- Upper plate of a straddle carrier's hollow side sill. It closes the box between webs 580 mm apart and end plates 8,250 mm apart.
- Datum: plate centre, x along, y outward.
- Load: 380 kN along x when the end wheels hit their buffers.
- Round pieces pass through and join it: tubes Ø298 at x -3,900, 0, 3,900; solid posts Ø160 at (±1,870, 100).
- Bought edge guards: Ø160 at (±2,750, 170), (780, 0), (-1,030, 0), (-1,030, 180); slots 100 × 226, r28, at (±2,020, -165).
- Oil pipes Ø76 at (-400, 0), (-680, 0). In the right-hand sill they reach into the oil tank, a bay of the box between walls 10 mm thick at x -935 and -175, welded oil-tight to this plate.
- M16 bolts from above: (-500±200, ±200), (-1,420±270, ±150), (±75, -250), (±120, -250).
- M10 bolts: (1,140±170, 0), (470, ±190), (±180, -250).
- Once the box is shut, its inside is reached only through a few hand holes, away from most of the bolts.
- Outdoors; 80 a year.

The plate is one side of a closed box and carries every unit on the sill, so its strength has to survive many openings. I laser cut it from 16 mm S355, with all holes in one setting so that tubes and units line up.

The worst section runs through the two Ø160 openings at x -1,030, where 260 mm of width is left: 380 kN / (260 × 16) = 91 MPa, not counting the webs.

Nuts can't be held inside at most of the bolts, so the bolt holes are tapped. At 16 mm the plate gives an M16 bolt one diameter of thread.

The holes for tubes and posts are 0.3 mm over size, enough to enter yet close enough to weld. The pipe holes are 90 mm, so the pump unit drops in without touching. The slots keep their 28 mm corner radius, which suits the edge guards and avoids sharp corners in a loaded plate.

In the right-hand sill the M10 hole at (-180, -250) overlaps the tank's end wall at x -175 by 5 mm, so it would cut into the oil-tight weld and open into the tank. I've asked the tank's designer to move that wall 25 mm, to x -200, which leaves 10 mm between it and the hole. The right-hand sill mustn't be welded with the wall at x -175. This plate keeps its holes, so that one pattern serves both sills.

The part in FreeCAD (millimetres):

```python
"""Sill top flange."""

import math

import FreeCAD as App
import Part
from FreeCAD import Vector

WHEEL_X = 3900
SILL_L = 8300
SILL_W = 600


def rect(x0, y0, x1, y1, r=0):
    return [(x0, y0, r), (x1, y0, r), (x1, y1, r), (x0, y1, r)]


def centred(w, h, r=0, x=0, y=0):
    return rect(x - w / 2, y - h / 2, x + w / 2, y + h / 2, r)


def grid(xs, ys):
    return [(x, y) for x in xs for y in ys]


def pair(v):
    return (-v, v)


def outline(points):
    """A face through corners (x, y, radius)."""
    corners = [Vector(x, y, 0) for x, y, r in points]
    bends = []
    for i, (x, y, r) in enumerate(points):
        p = corners[i]
        if not r:
            bends.append((p, p, p))
            continue
        back = (corners[i - 1] - p).normalize()
        ahead = (corners[(i + 1) % len(corners)] - p).normalize()
        half = back.getAngle(ahead) / 2
        reach = r / math.tan(half)
        middle = p + (back + ahead).normalize() * (r / math.sin(half) - r)
        bends.append((p + back * reach, middle, p + ahead * reach))
    edges = []
    for i, (start, middle, end) in enumerate(bends):
        edges.append(Part.LineSegment(bends[i - 1][2], start).toShape())
        if points[i][2]:
            edges.append(Part.Arc(start, middle, end).toShape())
    return Part.Face(Part.Wire(edges))


def plate(t, corners, holes, windows=()):
    """A plate about the XY plane. holes: {diameter: centres}; windows: further outlines."""
    def slab(points):
        return outline(points).translated(Vector(0, 0, -t / 2)).extrude(Vector(0, 0, t))

    cutters = [slab(window) for window in windows]
    for d, centres in holes.items():
        for x, y in centres:
            cutters.append(Part.makeCylinder(d / 2, t + 2, Vector(x, y, -t / 2 - 1)))
    return slab(corners).cut(cutters)


def case_holes(l, w):
    """Bolts of a bought unit in a sealed case, on a base plate with a lug at each end of its length."""
    return grid(pair(l / 2 + 20), pair(w / 2 - 25) if w > 300 else [0])


SILL_GROMMET_D = 160
LEVER_R = 250
ANCHOR = (1870, 100)  # along and across the sill
ANCHOR_D = 160
TRACK_BOLTS = grid((-120, -75, 75, 120), [-LEVER_R])
HOOD_TOE = 155
HOOD_HOLE = 25
HOOD_BOLTS = grid(pair(HOOD_TOE + HOOD_HOLE), [-LEVER_R])
SILL_WEB, SILL_FLANGE, SILL_END = 10, 16, 25
SILL_INSIDE = SILL_W - 2 * SILL_WEB
SILL_CLEAR = SILL_L - 2 * SILL_END
SLEEVE_D = 298
SLEEVES = grid((-WHEEL_X, 0, WHEEL_X), [0])
PUMP_X = -500
COOLER_X = -1420
VALVE_X = 1140
PUMP_BOLTS, COOLER_BOLTS = grid(pair(200), pair(200)), grid(pair(270), pair(150))
VALVE_HOLES = case_holes(300, 200)
LEG_WAY = 2020
STEER_WAY = (2750, 170)
VALVE_WAY = 780
PUMP_WAY = -1030
SILL_INLETS = grid(pair(STEER_WAY[0]), STEER_WAY[1:]) + grid((VALVE_WAY, PUMP_WAY), [0]) + [(PUMP_WAY, 180)]
TANK_PIPES = grid((100, -180), [0])
OIL_COOLER_HOLES, OIL_COOLER_X = case_holes(340, 200), 470


def shifted(centres, x, y=0):
    return [(x + a, y + b) for a, b in centres]


def leg_slot(x):
    return centred(100, 226, 28, x, -165)


def make_sill_top_flange():
    holes = {
        SLEEVE_D + 0.3: SLEEVES,
        ANCHOR_D + 0.3: grid(pair(ANCHOR[0]), ANCHOR[1:]),
        SILL_GROMMET_D: SILL_INLETS,
        16: shifted(PUMP_BOLTS, PUMP_X) + shifted(COOLER_BOLTS, COOLER_X) + TRACK_BOLTS,
        10: shifted(VALVE_HOLES, VALVE_X) + [(OIL_COOLER_X, y) for y, _ in OIL_COOLER_HOLES] + HOOD_BOLTS,
        90: shifted(TANK_PIPES, PUMP_X),
    }
    return plate(SILL_FLANGE, centred(SILL_CLEAR, SILL_INSIDE), holes, [leg_slot(x) for x in pair(LEG_WAY)])


result = make_sill_top_flange()
Part.show(result)
```
